- Holds a motor inside a sealed plastic box and lets its shaft out into pool water, 0.3 bar outside.
- One design for both motor types; 30,000 a year.
- Both motors: 18 mm spigot, 4 mm high, on the face. Gear motor: 10 mm shaft, four M4 holes at x ±24.75, y 14.75 and -34.75 from the shaft. Pump motor: 8 mm shaft, four M4 holes on a 25 mm radius.
- Datum along the shaft: the box's inner seat. A 32.1 mm bore runs from there to 6.5 mm out. Its last 4 mm widen to 35 mm for an O-ring 31.5 x 2.
- Outside: a 2.5 mm washer and a 6 mm nut, M32 x 1.5. The pinion's hub, 15.4 mm across its end, starts at 17.5 mm.
- Ribs in the box, 62.4 mm apart, take the 3 N m reaction. Room along y: 58 mm up, 41 mm down to the lip of the box's lid.
- Heat: 22 W from a gear motor, 32 W from the pump motor, with at most 30 K of rise.

The heat decides the material: the box is plastic, so the mount must be the path to the water. Aluminium 6061 conducts well, and hard anodising protects it in the pool.

A plate of 62 x 71.5 x 5 mm with a 32 mm nose would waste most of a bar, so it is forged, then turned and drilled. The plate carries both screw patterns, countersunk so that the heads clear the box's seat.

The nose passes the wall and is clamped by its nut, so no screw pierces the box. It holds two lip seals with grease between them. Their bores are 22 and 24 mm, so the inner seal slides past the outer seat without scraping it. About 3 mm of metal is left under the thread. The same bores suit seals for 8 and 10 mm shafts. Cones of 18° lead the O-ring onto the nose and onto its land without shaving it. Between them it crosses the thread, which a thin sleeve must cover while the ring goes on. The rise is still to be tested.

CAD program (CadQuery, mm):

```python
"""Motor mount. Screwed to a motor's face on the dry side. Its nose passes the box's wall, holds the shaft's seals and leads the motor's heat into the water.
z = 0 is the motor's face, and the nose points to +z; the box's inner seat lies at z = 5."""

import math
import cadquery as cq

SHAFT_OFFSET = 10
GEAR_MOTOR_SCREWS = [(x, z - SHAFT_OFFSET) for x in (-24.75, 24.75) for z in (-24.75, 24.75)]  # on a circle of 70
PUMP_SCREWS = [(25, 0), (0, 25), (-25, 0), (0, -25)]  # on a circle of 50
SPIGOT = (18, 4)  # on each motor's face
MOUNT_X = 31  # the plate of a motor's mount, from the shaft's axis
MOUNT_Y = (-40.5, 31)
MOUNT_T = 5
MOUNT_R = 6
MOUNT_DRAFT = 3
MOUNT_HOLE = (4.5, 9.2)  # and its countersink, for ISO 10642 M4
MOUNT_NOSE = (32, 1.5, 23)  # M32 x 1.5, and its end above the motor's face
MOUNT_RELIEF = (29.8, 12.1, 14.4)  # diameter, from, to
MOUNT_CHAMFER = 1  # at the nose's end, on the radius
RING_LEAD = (18, 1.7)  # angle of the nose's two cones, and length of the one that leads the O-ring onto its land (ISO 3601-2)
SEAL_SEATS = ((22, 4.5), (24, 14.5))  # bore and floor of the inner and the outer lip seal; grease fills the room between them
SEAL_LEAD = (0.3, 0.6)


def tan(degrees):
    return math.tan(math.radians(degrees))


def mount_plan():
    low, high = MOUNT_Y
    return cq.Sketch().rect(2 * MOUNT_X, high - low).vertices().fillet(MOUNT_R)


def mount_bore():
    """The radii and heights of the mount's bore, from the nose's end: two seats for seals, and the pilot for the motor's spigot."""
    (inner, low), (outer, high), (wide, deep), end = *SEAL_SEATS, SEAL_LEAD, MOUNT_NOSE[2]
    return [(outer / 2 + wide, end), (outer / 2, end - deep), (outer / 2, high), (inner / 2 + wide, high), (inner / 2, high - deep), (inner / 2, low), (SPIGOT[0] / 2, low), (SPIGOT[0] / 2, 0.5), (SPIGOT[0] / 2 + 0.5, 0)]


(d, _, end), (neck, low, high), c, (angle, lead) = MOUNT_NOSE, MOUNT_RELIEF, MOUNT_CHAMFER, RING_LEAD
plate = (
    cq.Workplane("XY", origin=(0, sum(MOUNT_Y) / 2, 0))
    .placeSketch(mount_plan())
    .extrude(MOUNT_T, taper=MOUNT_DRAFT)
)
nose = (
    cq.Workplane("XZ")
    .polyline([(0, MOUNT_T), (d / 2, MOUNT_T), (d / 2, low - lead), (d / 2 - lead * tan(angle), low), (neck / 2, low), (neck / 2, high), (d / 2, high), (d / 2, end - c / tan(angle)), (d / 2 - c, end), (0, end)])
    .close()
    .revolve(360, (0, 0, 0), (0, 1, 0))
)
bore = (
    cq.Workplane("XZ")
    .polyline([(0, end), *mount_bore(), (0, 0)])
    .close()
    .revolve(360, (0, 0, 0), (0, 1, 0))
)
mount = (
    plate.union(nose)
    .cut(bore)
    .copyWorkplane(cq.Workplane("XY", origin=(0, 0, MOUNT_T)))
    .pushPoints(GEAR_MOTOR_SCREWS + PUMP_SCREWS)
    .cskHole(MOUNT_HOLE[0], MOUNT_HOLE[1], 90)
)

result = mount
```
